- Closes the servo bay under a drone's left wing and carries the aileron's servo, so that both come out together.
- Datum: the servo's output axis is the x axis; y runs aft, z up into the wing.
- Servo case: x -40 to -5, y -6 to 24, z ±5. Its lugs are 2 thick, centred on z 0, with holes for 2.2 mm screws at x -26, y -10 and 28.
- Servo arm: x -3 to 0, 6.5 wide. It points down out of the wing, is 20 long, and swings ±20°.
- Bay frame: a recess of 55.6 × 52.6 mm centred at x -19.5, y 9, with its seat at z -5.1. Four 2.2 mm screws at x -43.5 and 4.5, y -13.5 and 31.5.
- The wing's skin lies at about z -7.7.
- Push or pull at the arm's end: 55 N at most, through a ball link centred at x 4.5.
- Rain and sun; 100 a year.

The cover is also the servo's mount, so it needs posts on a thin plate. Sintered PA12 makes both in one piece, painted like the wing.

The plate is 55 × 52 mm and 2.4 mm thick. On its seat it ends within 0.2 mm of the skin, and it has 0.3 mm of gap all round.

Two posts of 6 mm diameter rise 4.1 mm to the servo's lugs. They leave 0.1 mm between case and plate, so the servo sits on its lugs. Their 1.8 mm pilot holes stop 1.2 mm short of the outside, which keeps rain out of them. The arm's slot stays open, but it faces down, so spray that enters there can run out again. The arm's 1.1 N·m reaches the lugs as a pair of forces, 38 mm apart: 29 N each, up and down. The push of 55 N also loads each lug with 28 N along y. As it acts 30.5 mm beside the lugs, it twists the servo too, which adds 44 N along x: 52 N sideways in all. At the foot of a post that makes 52 N × 4.1 mm = 213 N·mm, or 10 MPa on a section modulus of 21 mm³; sintered PA12 bears about 45 MPa.

The arm passes through a slot of 5 × 17 mm. At 20° its edge is 6.2 mm from the middle, so 2.3 mm stay free at each end, and 1 mm on each flank.

CAD program (CadQuery, mm):

```python
"""Left servo cover."""

import cadquery as cq

CORNER = 1.5  # the same radius as the recess's corners
HORN_T = 3
SERVO_LUGS = [(-26, -10), (-26, 28)]
COVER_X, COVER_Y, COVER_Z = (-47, 8), (-17, 35), (-7.5, -5.1)
COVER_SCREWS = [(x, y) for x in (-43.5, 4.5) for y in (-13.5, 31.5)]
CLEAR = {2.2: 2.4, 2.9: 3.2, 3: 3.4, 4: 4.5, 5: 5.5}
PILOT_HOLE = {2.2: 1.8, 2.9: 2.4}


def window(x, z, width, height, radius):
    return (
        cq.Workplane("XY", origin=(x, z, COVER_Z[0]))
        .rect(width, height)
        .extrude(COVER_Z[1] - COVER_Z[0])
        .edges("|Z")
        .fillet(radius)
    )


def make_servo_cover():
    cover = (
        cq.Workplane("XY", origin=(sum(COVER_X) / 2, sum(COVER_Y) / 2, COVER_Z[0]))
        .rect(COVER_X[1] - COVER_X[0], COVER_Y[1] - COVER_Y[0])
        .extrude(COVER_Z[1] - COVER_Z[0])
        .edges("|Z")
        .fillet(CORNER)
        .cut(window(-HORN_T / 2, 0, HORN_T + 2, 17, 1.5))
        .copyWorkplane(cq.Workplane("XY", origin=(0, 0, COVER_Z[1])))
        .pushPoints(COVER_SCREWS)
        .hole(CLEAR[2.2])
    )
    posts = (  # posts under the servo's lugs
        cq.Workplane("XY", origin=(0, 0, COVER_Z[1]))
        .pushPoints(SERVO_LUGS)
        .circle(3)
        .extrude(-1 - COVER_Z[1])
    )
    return (
        cover.union(posts)
        .copyWorkplane(cq.Workplane("XY", origin=(0, 0, -1)))
        .pushPoints(SERVO_LUGS)
        .hole(PILOT_HOLE[2.2], 5.3)
    )


result = make_servo_cover()
```
